A scrubbing robot dries the floor with two flexible blades and a suction channel between them. This is the leading blade, which must let water and air in.

- Datum: z = 0 is the floor with the squeegee just touching; in work the whole bar sinks 5 mm.
- A steel bar backs the blade in front, from z = 45 up. Behind it a stiff strip ends at z = 14.
- Twelve M5 screws, locked in the bar as studs, pass through at z = 55, x = ±65 to ±340 in steps of 55. Wing nuts behind clamp the stack.
- Brackets cross the stack from z = 72 up.
- The brushed track lies within 361 mm of the centre, and must be covered.
- Suction behind the blade: up to 10 kPa.
- It is a wear part, changed without removing the screws or the other layers.
- Wet floors, detergent, grit.
- 20 a year for new machines.

Water must pass under this blade, yet the blade has to follow the floor. It is 3 mm natural rubber, 770 mm long, so it reaches 24 mm past the brushed track. Its edge stands at z = 2; with the bar 5 mm down, it bends by 3 mm of height only.

Ten notches, 6 mm wide, reach up to z = 10. In work their tops are 5 mm above the floor, which leaves about 260 mm² open before the lip bends. The strip behind supports the rubber down to z = 14, so suction can pull in only the lowest 12 mm.

The top edge is at z = 65, below the brackets. From each 5.5 mm screw hole a 3.5 mm slit runs to that edge. It is narrower than the M5 screw and holds the blade in place, but the rubber stretches over the screws when pulled down. Laser cutting makes the outline, slits and notches without a die.

The part in build123d (millimetres):

```python
"""Front blade. Its notches let air and water into the channel; in work it bends less than the rear blade.

Drawn flat, as seen from the front: y is the height above the floor (the brief's z), and the thickness runs back to -z.
"""

from build123d import *

SIDES = (-1, 1)
CLEAR = {3: 3.4, 4: 4.5, 5: 5.5, 6: 6.6, 8: 9}  # clearance holes by thread
BLADE_L = 770
BLADE_H = 65
BLADE_T = 3
BLADE_BOLT_Z = 55
FRONT_LIP_Z = 2
BLADE_BOLT_X = [65 + 55 * k for k in range(6)]
BLADE_BOLTS = [s * x for s in SIDES for x in BLADE_BOLT_X]
BLADE_SLIT = 3.5


def skins(sheet):
    """The two broad faces of a sheet."""
    return sheet.faces().sort_by(SortBy.AREA)[-2:]


BLADE_SLITS = [(x, BLADE_H, BLADE_H - BLADE_BOLT_Z, BLADE_SLIT) for x in BLADE_BOLTS]  # with the wing nuts slack a blade pulls off its studs, and the other layers stay
length = BLADE_L
z0 = FRONT_LIP_Z
z1 = BLADE_H
t = BLADE_T
slots = BLADE_SLITS + [(s * (35 + 70 * k), FRONT_LIP_Z, 8, 6) for s in SIDES for k in range(5)]
hole = CLEAR[5]
edge_break = 0

with BuildPart() as plate:
    with BuildSketch():
        with Locations((0, (z0 + z1) / 2)):
            RectangleRounded(length, z1 - z0, 2)
        with Locations(*[(x, BLADE_BOLT_Z) for x in BLADE_BOLTS]):
            Circle(hole / 2, mode=Mode.SUBTRACT)
        for x, z, depth, width in slots:
            with Locations((x, z)):
                SlotOverall(2 * depth, width, rotation=90, mode=Mode.SUBTRACT)
    extrude(amount=-t)
    if edge_break:
        chamfer([e for skin in skins(plate) for e in skin.outer_wire().edges()], edge_break)

result = plate.part
```
